A motor torque of 1,280 N m must pull a coil clamp's jaw shut with 200 kN through this screw, which then has to hold up to 430 kN with the power off, and takes up to 1,670 N m before the drive's torque limiter slips; 12 a year, in greased but dusty service. Along its axis, from the inner face of the beam's end plate, a blind bush of 40 mm bore reaches 48 mm outward, the jaw's bronze nut travels between 30 and 510 mm, and a bush of 65 mm bore with a thrust face at 570 runs to 625. A load cell and the bearing's cup, both of 64 mm bore, lie from 627 to 671. The pull is taken by a thrust bearing of 60 mm bore from 671 to 701 and a nut M56 × 2, 42 mm long, behind it, and the drive enters through a coupling with a spline of 22 teeth, module 2 and 20 degrees, that begins at 764 and has a cross pin whose near side is at 810.4.

To hold without power, the thread must lock itself. A trapezoidal thread of 80 mm with a 10 mm lead climbs only 10 / (π × 75) = 0.042, well below the friction of greased bronze. At 25 percent efficiency, 1,280 N m gives 200 kN.

The bearing is on the drive's side of the nut, so gripping pulls the screw and can't buckle it. The weakest section in tension is the 52.5 mm undercut before the M56 thread: 430 kN on 2,165 mm² is 199 MPa. The 38 mm neck beside the spline carries only torque, at 155 MPa in shear when the limiter slips. Both call for quenched and tempered 42CrMo4. Repeated gripping could start a crack in a sharp inner corner, so each one from the thread's relief to the spline, those of the undercut and the neck among them, has a radius of 1 mm. The one at the thrust face lies within the 1 mm chamfer of the bush's bore.

It is turned from bar, with the spline hobbed. The thread runs from 5 to 530 mm, just beyond the nut's travel, and ends in a 66 mm relief, deep enough that the thread's groove, 69 mm at its root, leaves the relief's radius whole. A 79 mm shoulder meets the thrust face when the jaw opens. The screw ends at 810 mm, short of the pin.

The part in build123d (millimetres):

```python
"""Clamp screw, along z. The inner face of the beam's end plate, from which the brief measures, is at z = -920."""

import cmath
import math
from build123d import *

RUN = 0.1
BUSH_RUN = 0.2
SNUG = 0.02
LEAD_IN = 1
CORNER_R = 1  # in every inner corner from the thread's relief to the spline, against cracks
SPLINE_M, SPLINE_FLOAT, HOB_ROOM = 2, 0.4, 20  # involute splines; DIN 5480 has stub teeth of 30 degrees, and these are hobbed like gears
THRUST_SEAT = 3
CELL_H = 32
CUP_FLOOR = 12
BEAM_TIP = -920
SCREW_D = 80
SCREW_LEAD = 10
SCREW_THREAD_END = -390
SCREW_NECK = 65
SCREW_SEAT = 60
SCREW_END = -110
BULKHEAD_X = -340
BULKHEAD_T = 50
THRUST_FLANGE = 10
TAIL_BUSH_L = 45
SCREW_TAIL = 40
PULL_H = 30
PULL_THREAD = 56
GRIP_CELL_X = BULKHEAD_X + BULKHEAD_T - THRUST_SEAT
PULL_X = GRIP_CELL_X + CELL_H + CUP_FLOOR
DRIVE_SPLINE = 22
MUFF_L = 104
MUFF_PIN_D = 12
MUFF_X = SCREW_END + MUFF_PIN_D / 2 + SPLINE_FLOAT


def way(degrees):
    return cmath.rect(1, math.radians(degrees))


def xy(point):
    return point.real, point.imag


def turned(start, outside, inside=(), edge=LEAD_IN, mode=Mode.ADD):
    """Revolves steps (diameter, up to z) about z, with a chamfer on every outer corner."""
    def stairs(steps):
        return [complex(d / 2, z) for (d, end), begin in zip(steps, [start, *(z for _, z in steps)]) for z in (begin, end)]

    corners = stairs(outside) + stairs(inside or [(0, outside[-1][1])])[::-1]
    outline = []
    for before, corner, after in zip(corners[-1:] + corners, corners, corners[1:] + corners):
        come, go = corner - before, after - corner
        size = min(edge, 0.4 * abs(come), 0.4 * abs(go))
        outer = size and corner.real and (come.conjugate() * go).imag > 0
        outline += [corner - size * come / abs(come), corner + size * go / abs(go)] if outer else [corner]
    with BuildSketch(Plane.XZ) as sketch:
        Polygon(*map(xy, outline), align=None)
    revolve(sketch.sketch, Axis.Z, mode=mode)


def backlash(module):
    return 0.06 * module


def tooth_gaps(module, teeth, z0, z1, arcs=False):
    """Cuts involute teeth of 20 degrees, with a tooth on +x. arcs: on fine teeth, root and flank are one arc each."""
    pitch = module * teeth / 2
    base, root, tip = pitch * way(20).real, pitch - 1.25 * module, pitch + 1.1 * module

    def involute(r):
        pressure = math.acos(min(base / r, 1))
        return math.tan(pressure) - pressure

    def flank(r):
        return cmath.rect(r, (math.pi * module / 2 + backlash(module)) / (2 * pitch) + involute(r) - involute(pitch))

    def root_fillet(degrees):
        """What the hob's rounded tip leaves."""
        run = (pitch - root - nose) * math.tan(math.radians(degrees))
        return (complex(root + nose, run) - nose * way(-degrees)) * cmath.rect(1, (land - run) / pitch)

    nose = 0.25 * module
    land = (math.pi * module / 2 + backlash(module)) / 2 - 1.25 * module * math.tan(math.radians(20)) - nose * math.tan(math.radians(35))
    low = abs(root_fillet(70))
    points = [*map(root_fillet, (0, 25, 45, 60)), *(flank(low + (tip - low) * k / 5) for k in range(6))]
    with BuildSketch() as gap:
        with BuildLine():
            for side in (points, [p.conjugate() for p in points]):
                if arcs:
                    ThreePointArc(*(xy(side[k]) for k in (0, 2, 4)))
                    ThreePointArc(*(xy(side[k]) for k in (4, 6, 9)))
                else:
                    Spline(*map(xy, side))
            Line(xy(points[0]), xy(points[0].conjugate()))
            Polyline(xy(points[-1]), (tip + module, 0), xy(points[-1].conjugate()))
        make_face()
    with BuildSketch(Plane.XY.offset(z0)) as gaps:
        with PolarLocations(0, teeth, 180 / teeth):
            add(gap.sketch)
    extrude(gaps.sketch, z1 - z0, dir=(0, 0, 1), mode=Mode.SUBTRACT)


def spline_sizes(teeth):
    """Across the shaft's teeth, the hub's bore, and the neck into which the hob runs out."""
    return SPLINE_M * (teeth + 2), SPLINE_M * (teeth - 1.75), SPLINE_M * (teeth - 3)


SCREW_THREAD = (BEAM_TIP + 5, SCREW_THREAD_END)
SCREW_SPLINE = (MUFF_X - MUFF_L / 2, SCREW_END)
PULL_THREAD_X = (PULL_X + PULL_H + 5, SCREW_SPLINE[0] - HOB_ROOM)
SCREW_ROOT = SCREW_D - SCREW_LEAD - 1
THREAD_TIP = 3.7
THREAD_ANGLE = 30


def trapezoidal_thread(root, z0, z1, phase=0, inside=False):
    """Cuts a right-hand groove whose middle crosses +x at every whole lead from z = phase."""
    rise = -6.5 if inside else 6.5
    mouth = THREAD_TIP / 2 + abs(rise) * math.tan(math.radians(THREAD_ANGLE / 2))
    with BuildSketch(Plane.XZ) as section:
        Polygon((root / 2, -THREAD_TIP / 2), (root / 2 + rise, -mouth), (root / 2 + rise, mouth), (root / 2, THREAD_TIP / 2), align=None)
    turn = sweep(section.sketch, Edge.make_helix(SCREW_LEAD, SCREW_LEAD, root / 2), is_frenet=True, mode=Mode.PRIVATE)
    with Locations(*((0, 0, phase + k * SCREW_LEAD) for k in range(round((z0 - phase) / SCREW_LEAD) - 1, round((z1 - phase) / SCREW_LEAD) + 1))):
        add(turn, mode=Mode.SUBTRACT)


threaded = True

tip, _, neck = spline_sizes(DRIVE_SPLINE)
steps = [(SCREW_TAIL - BUSH_RUN, SCREW_THREAD[0]), (SCREW_D, SCREW_THREAD[1]), (66, SCREW_THREAD_END + 25), (SCREW_D - 1, BULKHEAD_X - THRUST_FLANGE - RUN),
         (SCREW_NECK - BUSH_RUN, GRIP_CELL_X - 1), (SCREW_SEAT + SNUG, PULL_THREAD_X[0] - 6), (PULL_THREAD - 3.5, PULL_THREAD_X[0]), (PULL_THREAD, PULL_THREAD_X[1]),
         (neck, SCREW_SPLINE[0]), (tip, SCREW_END)]
with BuildPart() as part:
    turned(BEAM_TIP - TAIL_BUSH_L, steps)
    rims = part.edges().filter_by(GeomType.CIRCLE)
    fillet([rims.filter_by_position(Axis.Z, z - 0.01, z + 0.01).sort_by(SortBy.RADIUS)[0] for _, z in steps[1:-1]], CORNER_R)  # the smaller rim of each step is its inner corner
    tooth_gaps(SPLINE_M, DRIVE_SPLINE, SCREW_SPLINE[0] - CORNER_R, SCREW_SPLINE[1])  # the hob runs out over the neck's radius
    if threaded:
        trapezoidal_thread(SCREW_ROOT, *SCREW_THREAD)

result = part.part
```
